Inside a pod on a patrol robot, a zoom camera is held from the pod's rear cap alone, so that cap and camera draw out together. Design the carrier between them.

Measure forward from the cap's inner face, and up or down from the lens axis.

- Cap: four M3 threads, 12 mm either side of the axis and 20 mm above and below it.
- Camera: 50 mm wide, its underside 30 mm below the axis, its back 55.6 mm forward. Two M3 threads in its underside, on the centreline, at 68.6 and 108.6 mm.
- Mass 0.3 kg, centred about 110 mm forward.
- A wiper motor, 16 mm across, lies 41 mm below the axis and 12 mm to one side, and begins 123 mm forward.
- At full zoom the picture must not tremble as the robot rolls over rough ground.
- Dry inside. 150 a year.

Stiffness matters here, not strength. The camera hangs about 110 mm out from its only firm support, and any nodding shows at full zoom.

The sled is an L in 2 mm 5052 sheet, 44 mm wide at the upright and 48 mm over the floor's folded edges. Its upright takes the cap's four screws and its floor the camera's two, all through 3.4 mm holes. A flat floor would be springy, so both long edges are folded down 9 mm. That lifts the second moment of area from 29 to about 1,050 mm4 for a few grams.

The floor ends 119.6 mm from the cap, so the sled stops 3.6 mm short of the wiper motor while still reaching past the front camera screw. Left plain, the bend at the upright is the softest place, and the picture trembles at full zoom: with some 10 mm of flat sheet at the bend, each g of jolt (0.3 x 9.81 x 110 = 324 N mm) nods the camera by up to 324 x 10 / (70,000 x 29) = 0.0016 rad, or 0.09 degrees, about a twentieth of a picture 2 degrees wide. So two triangular gussets of the same 2 mm sheet are welded into that corner, 52 mm along the floor and 55 mm up the upright, with 4 mm cut off the corner to pass the bend. They end 2 mm behind the camera and weigh 17 g together. Their inner faces stand 16 mm either side of the axis, just over 1 mm clear of the cap screws' heads, so they are welded along their outer sides only.

Across the corner the gussets are 37 mm deep, which lifts the second moment of area there from 29 to about 17,000 mm4. What still bends is the floor between their low front ends and the rear camera screw, some 25 mm at about 200 N mm: 200 x 25 / (70,000 x 1,050) = 0.00007 rad for each g. That is 0.004 degrees, a five-hundredth of the picture, which hardly shows.

CAD program (CadQuery, mm):

```python
"""Camera sled. The origin is on the lens axis, 83.6 mm forward of the cap's inner face; forward is -y and up is +z."""

import math
import cadquery as cq

SIDES = (-1, 1)
CLEAR = {2: 2.4, 3: 3.4, 4: 4.5, 5: 5.5, 6: 6.6}
BEND_R = {1.5: 1.5, 2: 2, 3: 4}  # inside radius by thickness
POD_RUBBER = {"sheet": 2, "gap": 1.6, "spacer": 7}
DECK_T = 2
POD_L = 164
POD_END = POD_L / 2 + POD_RUBBER["gap"]
SLED_Z, SLED_SCREWS, CAMERA_SCREW_Y = -30, [(x, z) for x in (-12, 12) for z in (-20, 20)], (-25, 15)
SLED_X = 22
SLED_TOP = 27
GUSSET_X, GUSSET_Y = 16, 30  # inner faces, clear of the cap screws' heads; front ends, behind the camera

x, front, under = SLED_X, -36, SLED_Z - DECK_T
inner = BEND_R[DECK_T]
outer = inner + DECK_T
back, top = POD_END - DECK_T, SLED_TOP - 2


def bend_profile(plane, centre, h, v):
    """A quarter ring about the bend's centre, on the side given by the signs h and v."""
    c = math.sqrt(0.5)
    return (
        cq.Workplane(plane, origin=centre)
        .moveTo(0, v * inner)
        .lineTo(0, v * outer)
        .threePointArc((h * outer * c, v * outer * c), (h * outer, 0))
        .lineTo(h * inner, 0)
        .threePointArc((h * inner * c, v * inner * c), (0, v * inner))
        .close()
    )


# Floor, with its back corners relieved where two bends meet
floor_x, floor_end = x - inner, POD_END - outer
relief = DECK_T / 2
floor = (
    cq.Workplane("XY")
    .box(2 * floor_x, floor_end - front, DECK_T, centered=(True, False, False))
    .translate((0, front, under))
    .faces(">Y").edges("|Z").chamfer(relief)
    .faces(">Z").workplane(origin=(0, 0, 0))
    .pushPoints([(0, y) for y in CAMERA_SCREW_Y])
    .hole(CLEAR[3])
)

# Upright, screwed to the cap
upright_z = under + outer
upright = (
    cq.Workplane("XY")
    .box(2 * x, DECK_T, SLED_TOP - upright_z, centered=(True, False, False))
    .translate((0, back, upright_z))
    .faces(">Z").edges("|Y").fillet(4)
    .faces("<Y").workplane(origin=(0, 0, 0))
    .pushPoints(SLED_SCREWS)
    .hole(CLEAR[3])
)
upright_bend = bend_profile("YZ", (0, floor_end, upright_z), 1, -1).extrude(floor_x - relief, both=True)

sled = floor.union(upright_bend).union(upright)

# Lips, folded down along both sides
lip_z, lip_end = under - inner, POD_END - 1
for s in SIDES:
    lip = (
        cq.Workplane("XY")
        .box(DECK_T, lip_end - front, lip_z - (under - 9), centered=(True, False, False))
        .translate((s * (x + DECK_T / 2), front, under - 9))
        .faces("<Z").edges("|X").fillet(3)
    )
    bend_end = floor_end - relief
    lip_bend = bend_profile("XZ", (s * floor_x, bend_end, lip_z), s, 1).extrude(bend_end - front)
    sled = sled.union(lip_bend).union(lip)

# Two gussets tie the floor to the upright, welded along their outer sides; y, z
gusset = [(GUSSET_Y, SLED_Z), (back - 4, SLED_Z), (back, SLED_Z + 4), (back, top), (back - 3, top), (GUSSET_Y, SLED_Z + 3)]
for start in (-GUSSET_X - DECK_T, GUSSET_X):
    sled = sled.union(cq.Workplane("YZ").workplane(offset=start).polyline(gusset).close().extrude(DECK_T))

result = sled
```
